Inside a robot's wrist head, a small shaft takes the drive from a mitre gear to a spur wheel. Measured along the shaft from the mitre gears' apex: the mitre gear (6 mm bore, M3 set screw at 11.8 mm) ends at 15, followed by a shim and a spacer to 21; a 626 bearing (6 × 19 × 6) fills 21 to 27, and a 698 (8 × 19 × 6) fills 50 to 56, its outer ring held from the front. The wheel, with 46 teeth of module 0.8 and 20°, lies at 58.5 to 64, with its axis 26 mm away. The mitre gear pushes the shaft toward the wheel. Peak torque is 0.28 N m, at up to 7,900 rpm, in grease. Shaft, gear and bearings go in from the wheel's end; 300 shafts a year.

A 26 mm centre distance at module 0.8 makes 65 teeth in all, so the shaft's pinion has 19. I cut it in one with the shaft, which saves a key and keeps the teeth true to the journals. It is 6.5 mm long and overlaps the wheel by 0.5 mm at each end.

The shaft steps up from 6 mm to 8 mm at 27, where the 626 finds its shoulder, and to a 10.5 mm collar in front of the 698. A 0.5 mm chamfer, as on the shaft's other edges, would leave the 626's shoulder only 0.5 mm high, and the ring's own rounded corner takes at least 0.3 mm of that. So this edge has a chamfer of 0.1 mm, and the shoulder is 0.9 mm high. Behind the 698 a clip, in a groove turned down to 6 mm, takes the mitre gear's thrust. A flat 1 mm deep receives the set screw. Even there a 5 mm core remains, and 0.28 N m gives it only 11 MPa, so bearings and gear bore set the diameters.

It is turned from 16MnCr5 bar and hobbed. At this speed the teeth need a hard skin, 0.3 mm deep at 59 HRC, over a tough core. The journals are ground last, 0.005 mm over size, to grip the inner rings. If that size ran on to the shaft's end, the mitre gear's 6 mm bore could bind there instead of sliding on and off to change its shim. So from that end to 20.5 the shaft is ground to 5.99 mm.

The model, in build123d:

```python
"""Lay shaft."""

import math
from build123d import *

Z = Vector(0, 0, 1)
CUT = Mode.SUBTRACT


def on_xy(z):
    return Plane.XY.offset(z)


def polar(radius, angle, centre=(0, 0)):
    return centre[0] + radius * math.cos(math.radians(angle)), centre[1] + radius * math.sin(math.radians(angle))


def oblong(u0, u1, v0, v1, radius=0):
    return [(u0, v0, radius), (u1, v0, radius), (u1, v1, radius), (u0, v1, radius)]


E_CLIP, E_CLIP_GROOVE = (6, 12, 0.7), 0.75  # DIN 6799: groove, outside, thickness; the groove's width
BALL_BEARING = {"626": (6, 19, 6), "688": (8, 16, 5), "698": (8, 19, 6), "6706": (30, 37, 4), "6816": (80, 100, 10)}  # bore, outside, width
LEAD_IN = 0.5
JOURNAL_GRIP = 0.005
FLOOR = Location()
SHAFT_FLAT = 1
FLAT_LENGTH = 8
HEAD_FLOOR = 56
MODULE = 0.8
PINION_TEETH = 19
BACKLASH = 0.06
MITRE_BORE = 6
MITRE_TOE = 5.5
LAY_BEARINGS_X = (21, HEAD_FLOOR - BALL_BEARING["698"][2])
SPUR_X = (58.5, 64)


def grown(corners, by):
    """The corners (u, v, radius) of an outline that lies by further out."""
    points = [Vector(c[0], c[1]) for c in corners]
    turn = math.copysign(1, sum(a.cross(b).Z for a, b in zip(points, points[1:] + points[:1])))
    moved = []
    for k, corner in enumerate(corners):
        a, b = (points[k] - points[k - 1]).normalized(), (points[(k + 1) % len(points)] - points[k]).normalized()
        point = points[k] + (a + b).cross(Z) * (turn * by / (1 + a.dot(b)))
        radius = corner[2] if len(corner) > 2 else 0
        moved.append((point.X, point.Y, radius and max(radius + by * math.copysign(1, a.cross(b).Z * turn), min(radius, 0.5))))
    return moved


def outline(corners, plane=Plane.XY, grow=0):
    """A sketch through corners (u, v) or (u, v, radius)."""
    corners, runs = grown(corners, grow), []
    points = [Vector(c[:2]) for c in corners]
    for k, (point, corner) in enumerate(zip(points, corners)):
        a, b = (points[k - 1] - point).normalized(), (points[(k + 1) % len(points)] - point).normalized()
        half, radius = math.radians(a.get_angle(b)) / 2, corner[2]
        reach = radius / math.tan(half)
        runs.append([point + a * reach, point + (a + b).normalized() * (radius / math.sin(half) - radius), point + b * reach] if radius else [point])
    with BuildSketch(plane) as sketch:
        with BuildLine():
            for before, run in zip(runs[-1:] + runs, runs):
                if (run[0] - before[-1]).length > 1e-5:
                    Line(before[-1], run[0])
                if len(run) > 1:
                    ThreePointArc(*run)
        make_face()
    return sketch.sketch


def prism(corners, on, start, end, mode=Mode.ADD):
    """Extrudes an outline between two parallel planes."""
    way = on(end).origin - on(start).origin
    extrude(outline(corners, on(start)), way.length, way.normalized(), mode=mode)


def turned(profile, frame=FLOOR, mode=Mode.ADD):
    """Revolves a profile of (radius, station) corners about the z of a frame."""
    axis = Plane(frame)
    revolve(outline(profile, Plane(axis.origin, axis.x_dir, -axis.y_dir)), Axis(axis.origin, axis.z_dir), mode=mode)


def involute(teeth, steps=4):
    """One flank as (radius, half angle of the tooth), from root to tip."""
    pitch = MODULE * teeth / 2
    base, root, tip = pitch * math.cos(math.radians(20)), pitch - 1.25 * MODULE, pitch + MODULE
    unwound = lambda r: math.tan(math.acos(min(base / r, 1))) - math.acos(min(base / r, 1))
    half = (math.pi * MODULE / 2 - BACKLASH) / (2 * pitch) + unwound(pitch)
    return [(r, half - unwound(r)) for r in (root + (tip - root) * k / steps for k in range(steps + 1))]


def spur(teeth, plane):
    """The outline of a 20 degree spur gear with a tooth on +x."""
    flank = involute(teeth)
    with BuildSketch(plane) as sketch:
        with BuildLine():
            for k in range(teeth):
                rise, fall, after = ([polar(r, 360 * n / teeth + side * math.degrees(a)) for r, a in flank] for n, side in ((k, -1), (k, 1), (k + 1, -1)))
                Spline(rise)
                Line(rise[-1], fall[-1])
                Spline(fall)
                Line(fall[0], after[0])
        make_face()
    return sketch.sketch


def stepped(steps, inside=False):
    """A profile through steps (diameter, from, to), with a lead-in on every corner that stands out; a step may end in its own size of lead-in."""
    points, way = [], -1 if inside else 1
    for k, (d, start, end, *lead_in) in enumerate(steps):
        before, after = (steps[n][0] if 0 <= n < len(steps) else -way * 1e3 for n in (k - 1, k + 1))
        r, size = d / 2, lead_in[0] if lead_in else min(LEAD_IN, (end - start) / 3)
        first, last = (way * (d - other) > 3 * size for other in (before, after))
        points += [(r - way * size, start), (r, start + size)] if first else [(r, start)]
        points += [(r, end - size), (r - way * size, end)] if last else [(r, end)]
    return points


def spindle(outside, bore=()):
    """Revolves a turned piece from its steps."""
    inner = stepped(bore, True)[::-1] if bore else [(0, outside[-1][2]), (0, outside[0][1])]
    turned(stepped(outside) + inner)


SMALL_JOURNAL, LARGE_JOURNAL = (BALL_BEARING[name][0] + JOURNAL_GRIP for name in ("626", "688"))
LAY_SHOULDER = LAY_BEARINGS_X[0] + BALL_BEARING["626"][2]
LAY_SLIDE = (MITRE_BORE - 0.01, MITRE_TOE, LAY_BEARINGS_X[0] - 0.5)  # the mitre gear slides on it: diameter, from, to
SHOULDER_LEAD_IN = 0.1  # small, to leave the 626 a shoulder
LAY_STEPS = ([LAY_SLIDE, (SMALL_JOURNAL, LAY_SLIDE[2], LAY_SHOULDER), (LARGE_JOURNAL, LAY_SHOULDER, HEAD_FLOOR, SHOULDER_LEAD_IN),
              (10.5, HEAD_FLOOR, SPUR_X[0] - 0.5),
              (MODULE * (PINION_TEETH + 2), SPUR_X[0] - 0.5, SPUR_X[1] + 0.5)], [])
LAY_FLAT = (MITRE_BORE, MITRE_TOE - 1, MITRE_TOE + FLAT_LENGTH + 1)  # diameter, from, to
LAY_GROOVE = (E_CLIP[0], LAY_BEARINGS_X[1] - E_CLIP_GROOVE, LAY_BEARINGS_X[1])  # its clip takes the mitre gear's thrust


def cut_groove(d, start, end):
    turned(oblong(d / 2, d, start, end), mode=CUT)


def cut_flat(d, start, end, depth=SHAFT_FLAT):
    """A flat for a set screw, looking to +x."""
    prism(oblong(d / 2 - depth, d, -d, d), on_xy, start, end, CUT)


def cut_teeth(teeth, start, end):
    with BuildSketch(on_xy(start)) as gaps:
        Circle(MODULE * (teeth + 4) / 2)
        add(spur(teeth, Plane.XY), mode=CUT)
    extrude(gaps.sketch, end - start, mode=CUT)


with BuildPart() as shaft:
    spindle(*LAY_STEPS)
    cut_teeth(PINION_TEETH, *LAY_STEPS[0][-1][1:])
    cut_flat(*LAY_FLAT)
    cut_groove(*LAY_GROOVE)

result = shaft.part
```
